Where a servo motor's encoder lead leaves its metal cover, a small fitting has to seal the lead and take any pull or twist, so that neither reaches the plug inside. Datum: centre of the seat on the cover, z outward, x across the motor; mm.

- Seat: flat, 24.7×11.3, corners R3.5, with a Ø5.8 hole in the middle.
- M2 threads at x ±9, for M2×8 pan-head screws (head Ø4×1.6); they may enter 3.5.
- Lead: Ø5.5, leaving straight outward.
- Rubber grommet round the lead, on the seat: 9×7.6, 5.3 high when free; to be squeezed by about 0.9.
- Above it, a brass ferrule crimped on the jacket: hexagon 6.6 across flats, corners R0.8, 2 long.
- Height at most 10.
- IP55; 50,000 a year.

One moulding in flame-retardant PBT-GF30 can do both jobs, stacked along the lead. It is 24.4 × 11 mm and 8 mm high.

Next to the cover is a room 4.4 mm deep for the 5.3 mm grommet. Tightening the screws squeezes the rubber by 0.9 mm, onto the seat and inward round the jacket. The room is 11 × 8.4 mm, so the rubber has somewhere to spread.

Above it, a hexagonal seat 6.8 mm across flats takes the ferrule. The flats stop twist. The roof over it is 1.6 mm thick with a 5.8 mm hole, smaller than the ferrule, so a pull ends there.

The screw heads sink 2.8 mm, which leaves 5.2 mm under them and puts the M2×8 screws 2.8 mm into the cover. Four slots beside the screw bosses thin the heavy ends, so they cool evenly and don't sink.

The part in CadQuery (millimetres):

```python
"""Encoder outlet."""

import math

import cadquery as cq

DRAFT = 1  # degrees, on the outside, the grommet's room and the slots
CLEAR = {2: 2.3, 2.5: 2.9, 3: 3.4}
OUTLET_L = 24.4
OUTLET_W = 11
OUTLET_H = 8
OUTLET_R = 3.5
OUTLET_SCREW = 9
OUTLET_SINK_D = 4.3
OUTLET_SINK = 2.8
OUTLET_ROOM = (11, 8.4, 4.4)
OUTLET_ROOM_R = 2.5
OUTLET_CORE, OUTLET_CORES = (3.6, 1.6, 4.4), (17, 6.4)  # size and spacing
ENCODER_FERRULE, FERRULE_PLAY = (6.6, 0.8, 5.1, 2), 0.2
COVER_WAY_D = 5.8


def hexagon(flats, radius, length):
    """A crimp's section, with its corners on x."""
    return (
        cq.Workplane("XY")
        .polygon(6, flats / math.cos(math.pi / 6))
        .extrude(length)
        .edges("|Z")
        .fillet(radius)
    )


outlet = (
    cq.Workplane("XY")
    .placeSketch(cq.Sketch().rect(OUTLET_L, OUTLET_W).vertices().fillet(OUTLET_R))
    .extrude(OUTLET_H, taper=DRAFT)
    .faces(">Z")
    .edges()
    .fillet(0.5)
)
room = (
    cq.Workplane("XY")
    .placeSketch(cq.Sketch().rect(*OUTLET_ROOM[:2]).vertices().fillet(OUTLET_ROOM_R))
    .extrude(OUTLET_ROOM[2], taper=DRAFT)
    .faces(">Z")
    .edges()
    .fillet(0.4)
)
way = cq.Workplane("XY").circle(COVER_WAY_D / 2).extrude(OUTLET_H)
outlet = outlet.cut(room).cut(way)

cores = (  # cored out beside the screws' bosses
    cq.Workplane("XY")
    .rarray(*OUTLET_CORES, 2, 2)
    .slot2D(*OUTLET_CORE[:2])
    .extrude(OUTLET_CORE[2], taper=DRAFT)
)
outlet = outlet.cut(cores)

flats, radius, _, length = ENCODER_FERRULE  # its hexagon seat
seat = hexagon(flats + FERRULE_PLAY, radius, length)
outlet = outlet.cut(seat.translate((0, 0, OUTLET_ROOM[2])))

screw = (
    cq.Workplane("XZ")
    .polyline(
        [
            (0, 0),
            (CLEAR[2] / 2, 0),
            (CLEAR[2] / 2 + 0.07, OUTLET_H - OUTLET_SINK),
            (OUTLET_SINK_D / 2 - 0.04, OUTLET_H - OUTLET_SINK),
            (OUTLET_SINK_D / 2, OUTLET_H),
            (0, OUTLET_H),
        ]
    )
    .close()
    .revolve(360, (0, 0), (0, 1))
)
for x in (-OUTLET_SCREW, OUTLET_SCREW):
    outlet = outlet.cut(screw.translate((x, 0, 0)))

result = outlet
```
